Please design the upper skin of the left wing of a flapping toy bird. The wing beats 25° up and 11° down, up to 5 times a second, moved by a lever inside it that ends 73 mm from the bird's centre plane.

Take sideways sizes from that centre plane and heights from the wing's own seam plane, where the lower skin is sewn on. The body's opening is at 41 mm, about 54 mm from front to rear, and its top is 14.5 mm up. A cloth baffle is sewn in at 54 mm, its top edge about 11 mm up; fibre fills the wing beyond it, and the root stays empty. The wing may reach 130 mm.

Each beat draws 7 mm of extra length over the top of the root, and 5.5 mm at its front and rear edges. Cats will bite this skin. We build 100,000 birds a year.

Stretching the cloth at every beat would load the drive, so the spare length has to be sewn in. Next to the body, 42.5 mm from the centre plane, a tuck 1 mm wide runs round the root. It is about 4 mm deep on top and 3 mm at the edges, and cloth lies down one side and up the other. That stores over 8 mm above and 6 mm at the edges, against the 7 and 5.5 mm that the beat draws.

The skin is plush, die cut and sewn, and its pile hides the tuck. It runs from 41 to 120 mm, inside the limit and well past the lever's end. From 54 mm wide at the root it narrows to 39 mm at 97 mm out, then to a rounded tip, which keeps mass near the pivot.

The model, in build123d:

```python
"""Left wing top."""

import functools
import math
from build123d import *

PLUSH = 1.0
WING_ROOT = 41
TIP_R = {"wing": 3, "beak": 2}
BODY = [(-82, -5, 5, 28, 30, 32, 2.2), (-78, -6.5, 6.5, 27.5, 30, 32.5, 2.2), (-75, -15, 15, 22, 33, 41, 2.2), (-67, -25, 25, 13, 37, 48, 2.2),
        (-54, -32, 32, 4, 39, 52, 2.3), (-37, -38, 38, 1, 38, 55, 2.3), (-20, -43.5, 43.5, 0.5, 34, 58, 2.3), (0, -45, 45, 0, 31, 62, 2.2),
        (15, -44, 44, 0.5, 30, 64, 2.2), (27, -39, 39, 4, 31, 62, 2.2), (35, -33.5, 33.5, 9, 32, 58, 2.1), (41, -30, 30, 14, 33, 55, 2.1)]
HEAD = [(29, -33, 33, 9.5, 32, 57, 2.1), (35, -33, 33, 9.5, 32, 57.5, 2.1), (45, -31, 31, 11, 34, 58.5, 2.1), (54, -27, 27, 13.5, 35, 57.5, 2.1),
        (64, -22, 22, 17, 36, 54, 2.1), (72, -18.5, 18.5, 20, 37, 52, 2.1), (80, -16, 16, 23, 37, 51, 2.1), (85, -11.5, 11.5, 26, 36, 46, 2.1), (88, -6, 6, 31, 36, 41, 2)]
BEAK = [(81, -11.5, 11.5, 25.5, 33, 46, 2.1), (85, -11, 11, 26, 33, 45, 2.1), (96, -9, 9, 27, 32, 41.5, 2.1), (102.5, -6.5, 6.5, 28, 32, 38.5, 2), (105, -3, 3, 30, 32.5, 35, 2)]
WING = [(35, -32, 24, -16, -1, 16, 2), (41, -31, 23, -15, -1, 14.5, 2), (52, -31, 23, -12.5, -2, 12.5, 2.3), (73, -24, 24.5, -11, -3, 12, 2.4),
        (97, -13, 26, -11, -3, 11, 2.4), (110, -4, 24, -10, -3, 9, 2.3), (117, 2, 20, -7, -2, 6, 2.1), (120, 7, 15, -4, -1, 2, 2)]  # heights from its seam
PLEAT_AT, PLEAT_GAP, TUCK, FOLD = 42.5, 1, (-28, 20, -13.4, -1, 10, 2.3), (-30.5, 22.5, -20, -6, -1, 2.3)


def stations(rows, count):
    """Rows at even steps, on a smooth curve that passes through the given ones and never overshoots them."""
    steps = [math.dist(a[:6], b[:6]) for a, b in zip(rows, rows[1:])]
    rates = [[(v - u) / h for u, v in zip(a, b)] for a, b, h in zip(rows, rows[1:], steps)]
    slopes = [rates[0], *([2 * p * q / (p + q) if p * q > 0 else 0 for p, q in zip(a, b)] for a, b in zip(rates, rates[1:])), rates[-1]]
    for i in range(count):
        s, k = i * sum(steps) / (count - 1), 0
        while k < len(steps) - 1 and s > steps[k]:
            s, k = s - steps[k], k + 1
        t, h = s / steps[k], steps[k]
        yield [(1 + 2 * t) * (1 - t) ** 2 * a + t * (1 - t) ** 2 * h * p + t * t * (3 - 2 * t) * b + t * t * (t - 1) * h * q
               for a, b, p, q in zip(rows[k], rows[k + 1], slopes[k], slopes[k + 1])]


def ring(row, along, count=20):
    """Points round one row's section."""
    place, start, end, low, widest, high, fullness = row
    points = []
    for k in range(count):
        angle = math.tau * (k - 2.5) / count
        c, s = math.cos(angle), math.sin(angle)
        r = (abs(c) ** fullness + abs(s) ** fullness) ** (-1 / fullness)
        across, z = (start + end + (end - start) * r * c) / 2, widest + r * s * (high - widest if s > 0 else widest - low)
        points.append(Vector(place, across, z) if along == "x" else Vector(-across, place, z))
    return points


def skinned(rings, inset, way):
    """A smooth solid through rings of points that follow each other along way, drawn in all over by inset."""
    wires, last = [], len(rings) - 1
    for i, points in enumerate(rings):
        behind, ahead = rings[max(i - 1, 0)], rings[min(i + 1, last)]
        rounds = [(points[(k + 1) % len(points)] - p).normalized() + (p - points[k - 1]).normalized() for k, p in enumerate(points)]
        points = [p - inset * r.cross(a - b).normalized() for p, r, a, b in zip(points, rounds, ahead, behind)]
        if i in (0, last):
            level = rings[i][0].dot(way) + (-inset if i else inset)
            points = [p + way * (level - p.dot(way)) for p in points]
        wires.append(Wire([Edge.make_spline(points, periodic=True, parameters=list(range(len(points) + 1)))]))
    return Solid.make_loft(wires)


@functools.cache
def stuffed(name, inset=0.0):
    """The outside of body, head, beak or right wing; with inset, what lies that far under it."""
    rows, along, count = {"body": (BODY, "y", 22), "head": (HEAD, "y", 14), "beak": (BEAK, "y", 10), "wing": (WING, "x", 20)}[name]
    way = Vector(1, 0, 0) if along == "x" else Vector(0, 1, 0)
    shape = skinned([ring(row, along) for row in stations(rows, count)], inset, way)
    if name in TIP_R and not inset:
        return shape.fillet(TIP_R[name], shape.faces().sort_by(Axis((0, 0, 0), way))[-1].edges())
    return shape


@functools.cache
def pleated_wing(inset=0.0):
    """The right wing with the pleat at its root."""
    def disc(span, section):
        start, end, low, widest, high, fullness = section
        points = ring((span[0], start + inset, end - inset, low + inset, widest, high - inset, fullness), "x")
        return Solid.extrude(Face(Wire([Edge.make_spline(points, periodic=True)])), (span[1] - span[0], 0, 0))

    tuck = (PLEAT_AT - inset, PLEAT_AT + PLEAT_GAP + inset)
    fold = (tuck[1], PLEAT_AT + 2 * (PLEAT_GAP + PLUSH) - inset)
    with BuildPart(mode=Mode.PRIVATE) as part:
        add(stuffed("wing", inset))
        add(between(x=tuck) - disc(tuck, TUCK), mode=Mode.SUBTRACT)
        add(disc(fold, FOLD))
    return part.part


def between(x=(-200, 200), y=(-200, 200), z=(-200, 200)):
    """The room between seams."""
    return Solid.make_box(x[1] - x[0], y[1] - y[0], z[1] - z[0], Plane((x[0], y[0], z[0])))


def panel(outside, inside, seams):
    """The cloth between two surfaces, as far as its seams."""
    with BuildPart() as part:
        add(outside)
        add(seams, mode=Mode.INTERSECT)
        add(inside, mode=Mode.SUBTRACT)
    return part.part


@functools.cache
def make_right_wing_top():
    return panel(pleated_wing(), pleated_wing(PLUSH), between(x=(WING_ROOT, 200), z=(0, 100)))


piece = make_right_wing_top()

with BuildPart() as part:
    add(piece)
    mirror(about=Plane.YZ, mode=Mode.REPLACE)

result = part.part
```
